- Closes the outer end of a toothed pulley in an underwater drive, keeps the belt from running off, and holds the pulley on its shaft.
- Datum: the pulley's outer face; outward is positive.
- Pulley: 30 teeth, 47 mm across. Its end has a ring-shaped hollow from 13.6 to 39 mm diameter, with ribs that begin 2 mm deep. The hub inside the hollow reaches the face.
- Belt: 8 mm wide, its edge 0.4 mm inside the face and its back at a radius of 24.4 mm.
- Shaft: ends at -0.1 mm, with an M4 thread in its centre.
- A track passes at +2.1 mm, from 17 mm below the shaft's axis downward. Shoulders on its wheels stop it inward only at +0.6 mm, and the wheels can themselves shift 0.9 mm inward.
- Load: light side pressure from the belt; 94 rpm, both ways.
- Chlorinated water. 6,000 a year.

This is a thin disc under light load, so it is moulded in acetal, which the belt's edge can rub on without grease.

Its radius is 26.5 mm, about 2 mm more than the belt's back, so the belt can't climb over it. The track below limits the thickness: with 1.6 mm the disc leaves 0.5 mm to a track that runs at +2.1 mm. That isn't enough: with its shoulders at +0.6 mm the track can wander inward to there, and to -0.3 mm when its wheels shift too, and would rub on the disc, which then stands up to 1.9 mm in its way. A thinner disc can't cure this. So the designer of the track and its wheels is asked to move the shoulders out by 2.3 mm, to +2.9 mm, and the track's inner edge by 1 mm, to +3.1 mm. With both changes the track comes in no further than +2 mm, even when its wheels shift, and the disc keeps at least 0.4 mm.

An M4 screw through the 4.5 mm hole in the middle pulls the disc against the pulley's hub. The shaft ends 0.1 mm lower, so the pulley is clamped and not the shaft's end.

A ring on its inner side, about 38.5 mm across and 1.5 mm deep, enters the pulley's 39 mm hollow. It keeps the disc central to within 0.3 mm while the screw is driven, and stays 0.5 mm clear of the ribs.

CAD program (CadQuery, mm):

```python
"""Pulley cover. z runs outward along the shaft; the pulley's outer face, the datum, lies at z = 221.4."""

import cadquery as cq

CLEAR = {2.9: 3.3, 3.5: 4, 4.2: 4.8, 4: 4.5, 5: 5.5, 6: 6.6}
PULLEY_SPAN = (203.2, 221.4)


def lathe(corners):
    """A body of revolution about z through corners (r, z)."""
    return cq.Workplane("XZ").polyline(corners).close().revolve(360, (0, 0, 0), (0, 1, 0))


x = PULLEY_SPAN[1]
cover = lathe([(CLEAR[4] / 2, x), (17.4, x), (17.5, x - 1.5), (19.2, x - 1.5), (19.3, x), (26.5, x), (26.5, x + 1.6), (CLEAR[4] / 2, x + 1.6)])

result = cover
```
